Design the first gear of a small 12 V actuator. It sits on the motor's shaft and drives a steel wheel.

- Shaft: hardened, 3.004 mm, plain to its end. The end is the datum.
- Wheel: 34 teeth, module 0.5, 20°, profile shift -0.4. Its axis is 11.81 mm from the shaft's, of which 0.06 mm is running play.
- The wheel's teeth lie from 0.3 to 3.3 mm from the shaft's end, and the wheel can drift another 0.4 mm toward the motor.
- Torque 0.055 N m at 4,900 rpm, in both directions, greased.
- The motor is fitted with this gear already on it, through a 9 mm hole in the housing.
- -20 to 60 °C.
- Quantity: 50,000 a year.

The centre distance settles the teeth: 11.75 mm at module 0.5 makes 47 together, so 13 are left for this gear. With so few, a standard tooth is undercut at the root. A shift of +0.4 prevents that and matches the wheel's -0.4.

I turn and ream it from brass bar and then hob it. The plain shape, without a shoulder, lets the hob run out at both ends. Brass is strong enough: 0.055 N m at 3.25 mm radius is 17 N. Put at the tip of one tooth, 0.87 mm thick at its root, that gives 17 x 1.08 x 6 / (3 x 0.87²) = about 48 MPa.

It is 4 mm wide, so it covers the 3 mm wheel wherever that drifts, with 0.3 mm to spare at each end. The 2.985 mm bore is a press fit on the shaft and needs no key; 1.3 mm of brass remains under the teeth. At 7.9 mm over the tips it passes the 9 mm hole.

CAD program (FreeCAD, mm):

```python
"""Pinion."""

import FreeCAD as App
import Part
from FreeCAD import Vector
from math import acos, cos, degrees, pi, radians, sin, tan

PINION = (13, 0.5, 0.4)
BACKLASH = 0.08
PINION_W = 4
SHAFT_PRESS = 2.985


def polar(r, angle):
    return Vector(r * cos(radians(angle)), r * sin(radians(angle)), 0)


def spline(points):
    curve = Part.BSplineCurve()
    curve.interpolate(points)
    return curve.toShape()


def gear_outline(teeth, module, shift):
    """Involute teeth of 20 degrees, one of them on +x."""
    pitch, involute = teeth * module / 2, lambda a: tan(a) - a
    base, root = pitch * cos(radians(20)), pitch + module * (shift - 1.25)
    half = (module * (pi / 2 + 2 * shift * tan(radians(20))) - BACKLASH / 2) / (2 * pitch) + involute(radians(20))
    radii = [root + module * (0.1 + 2.15 * k / 5) for k in range(6)]
    flank = [(r, degrees(half - involute(acos(min(base / r, 1))))) for r in radii]
    edges = []
    for k in range(teeth):
        at, step = k * 360 / teeth, 360 / teeth
        up, down = ([polar(r, at + side * a) for r, a in flank] for side in (-1, 1))
        edges += [
            spline(up),
            Part.LineSegment(up[-1], down[-1]).toShape(),
            spline(down),
            Part.Arc(down[0], polar(root, at + step / 2), polar(radii[0], at + step - flank[0][1])).toShape(),
        ]
    return Part.Face(Part.Wire(edges))


pinion = gear_outline(*PINION).extrude(Vector(0, 0, PINION_W))
pinion = pinion.cut(Part.makeCylinder(SHAFT_PRESS / 2, PINION_W))

result = pinion
Part.show(result)
```
